A vacuum chamber of 2.5 mm stainless sheet needs stiffening under its floor. Two of these members run across it, 4,000 a year in all.

Take the middle of the floor's outer face as datum. The floor is 305 wide overall, with 24.5 corner radii. A heater 110 wide lies along the middle, between the two members, and needs 4 mm free on each side. At both ends the member joins an upright one on the side wall, which stands 25 off that wall; the joint is at 45 degrees.

The chamber also stands on these members. Supports meet them 25 below the floor, with M6 screws 158 to the left and right of the middle and 74 in front of or behind it. The flange nuts on top are 14.2 across.

Air at 0.1 MPa loads a strip of floor 105 wide per member. Each screw carries 140 N. It gets warm, about 135 °C.

I use 25 x 25 x 3 angle in 304, the chamber's own kind of steel, so it welds without trouble and stays bright. Bar stock sawn to a mitre needs no tool.

One leg stands on edge with its toe stitch-welded to the floor. The other lies 25 below, turned away from the heater, and gives the supports a flat seat. With the upright legs 120 apart, the heater has 5 mm free on each side.

The mitres run from 305 long at the toe to 355 at the outer face, so the member closes a frame with the uprights. Taken as a simple beam, it sees 10.5 x 302.5² / 8 = 120 N m. Together with 60 mm of the wall it is welded to, that is about 60 MPa.

The two 7 mm holes lie 14 from the heel. There the flange nut clears the upright leg by about 4 mm.

The model, in OpenSCAD:

```openscad
// Floor rib.

$fn = 96;

ROOM_W = 300;
WALL = 2.5;
HALF_W = ROOM_W / 2 + WALL;
RIB = 25;
RIB_T = 3;
RIB_HOLE = 14;
SUPPORT_TOP_X = 158;
WIDE_6 = 7;  // across bends and welds
eps = 0.1;

// Angle with its heel at the origin; the toe toward +z is welded to the wall.
module rib_section() {
    polygon([[0, 0], [RIB, 0], [RIB, RIB_T], [RIB_T, RIB_T], [RIB_T, RIB], [0, RIB]]);
}

// One side of a frame round the chamber; half: from its middle to the end of its toe.
module mitred_rib(half) {
    intersection() {
        rotate([90, 0, 90])
            linear_extrude(2 * (half + RIB), center = true)
                rib_section();
        rotate([90, 0, 0])
            linear_extrude(2 * (RIB + eps), center = true)
                polygon([[-half - RIB, 0], [half + RIB, 0], [half, RIB], [-half, RIB]]);
    }
}

difference() {
    mitred_rib(HALF_W);
    for (x = [-SUPPORT_TOP_X, SUPPORT_TOP_X])
        translate([x, RIB_HOLE, -eps])
            cylinder(d = WIDE_6, h = RIB_T + 2 * eps);
}
```
